- Carries the servo that releases a parachute lid. 30 needed each year.
- Datum: the servo's output axis, which runs across the aircraft; x aft, z up.
- Servo: standard size, body 40.4 × 20 mm, standing upright with 10.1 mm of it above the axis. Four screw holes at x ±5, z +14.65 and -34.85, for 2.2 mm tapping screws. The ears lie on the plate's right face and the body passes through.
- Front neighbour: a plywood bulkhead, rear face at x -53, 6 mm thick.
- Rear neighbour: a plywood wall, front face at x +25, 3 mm thick.
- Both have an upright slot for a 6 mm tab from z -22 to -2.
- Loads: 2 N m when the servo stalls, and about 11 N upward from the lid.
- Damp air; never taken out.

The plate bridges the 78 mm between bulkhead and wall, so a stalled servo loads its ends with only 2,000 / 78 = 26 N. Birch plywood of 6 mm fits the slots and gives the tapping screws enough thread in 1.6 mm pilot holes.

A 20 mm high tab at each end passes right through its neighbour, 6 mm at the front and 3 mm at the rear. The tabs locate the servo without a jig while the glue sets.

Round the servo the plate is 65 mm high. That leaves 8.3 mm of wood below the lower screw holes and 5.5 mm above the upper ones. Towards the bulkhead it tapers to 30 mm, since only the tab's load passes there. The window is 40.9 × 20.5 mm, a quarter of a millimetre clear of the body on each side. Everything is one laser-cut outline.

The model, in CadQuery:

```python
"""Latch plate, drawn flat: x runs aft and y up, and the servo's axis stands at LATCH_AT. The plate's right face, on which the servo's ears lie, is z = 0."""

import cadquery as cq

PLY3 = 3
PLY6 = 6
PILOT_HOLE = 1.6
FIREWALL_X = 301
BAY_X = FIREWALL_X + PLY6
CHUTE_X = 385
LATCH_AT = (360, 207)
SERVO_L = 40.4
SERVO_W = 20
SERVO_AXIS = 10.1
SERVO_MID = SERVO_AXIS - SERVO_L / 2
SERVO_HOLES = [(SERVO_MID + u * 49.5 / 2, v * 5) for u in (-1, 1) for v in (-1, 1)]


def patch(u0, u1, v0, v1):
    """A plate of PLY6 between these limits."""
    return cq.Workplane("XY").center((u0 + u1) / 2, (v0 + v1) / 2).rect(abs(u1 - u0), abs(v1 - v0)).extrude(PLY6)


def servo_window(u, v, screw):
    """The cutter for the window and screw holes of a servo whose output lies at u, v, with its length along y."""
    return (
        cq.Workplane(cq.Plane(origin=(u, v, 0), xDir=(0, 1, 0), normal=(0, 0, 1)))
        .pushPoints([(SERVO_MID, 0)])
        .rect(SERVO_L + 2 * 0.25, SERVO_W + 2 * 0.25)
        .extrude(PLY6)
        .pushPoints(SERVO_HOLES)
        .circle(screw / 2)
        .extrude(PLY6)
    )


plate = (
    cq.Workplane("XY")
    .polyline([(BAY_X, 180), (342, 163), (CHUTE_X, 163), (CHUTE_X, 228), (342, 228), (BAY_X, 210)])
    .close()
    .extrude(PLY6)
    .union(patch(FIREWALL_X, CHUTE_X + PLY3, 185, 205))
    .cut(servo_window(*LATCH_AT, PILOT_HOLE))
)

result = plate
```
